Opening a charger's door must release its contactors through a plunger switch. This part holds the switch in the lower right corner of the door opening, inside the rain lip.
- Datum: the switch's axis and the rear face of the door frame.
- The opening's right edge is 33.5 mm right of the axis and its lower edge 18.5 mm below; they meet in a 12.5 mm radius. The frame runs on for 18 mm to the side wall and floor, which meet in an 18.5 mm radius.
- The switch comes from behind. It has an M12 neck, a body 22 mm wide and 18 high, and a nut 15 mm across flats in front. Its neck ends 18 mm ahead of the datum face.
- The shut door's skin, 24.5 mm ahead of that face, holds the plunger in by 4 mm.
- -40 to +60 °C. Yearly need: 2,000.

The frame itself lies outside the rain lip, so the switch needs a seat that reaches into the dry opening. A flat plate behind the corner does this without a fold. It is laser-cut from 1.5 mm galvanised steel, 58 x 46 mm, and welded to the frame.

It overlaps the frame by 10.5 mm at the side and 13.5 mm below. Held along two edges at right angles, it resists the plunger's push better than a tongue held along one.

The hole is 12.4 mm for the M12 neck. On the two free sides the plate reaches 14 mm from the axis, so the whole 22 x 18 mm body bears on it.

The corners have a 10 mm radius. A square one would come within 0.7 mm of the box's rounded corner; this one keeps about 4 mm.

The model, in OpenSCAD:

```openscad
// Switch bracket.

$fn = 96;

SHEET = 1.5;
eps = 0.01;

module span(x0, x1, y0, y1, r = 0) {
    translate([x0 + r, y0 + r])
        offset(r = r)
            square([x1 - x0 - 2 * r, y1 - y0 - 2 * r]);
}

module bracket() {
    translate([0, 0, -SHEET])
        difference() {
            linear_extrude(SHEET)
                span(-14, 44, -32, 14, 10);
            translate([0, 0, -eps])
                cylinder(r = 6.2, h = SHEET + 2 * eps);
        }
}

bracket();
```
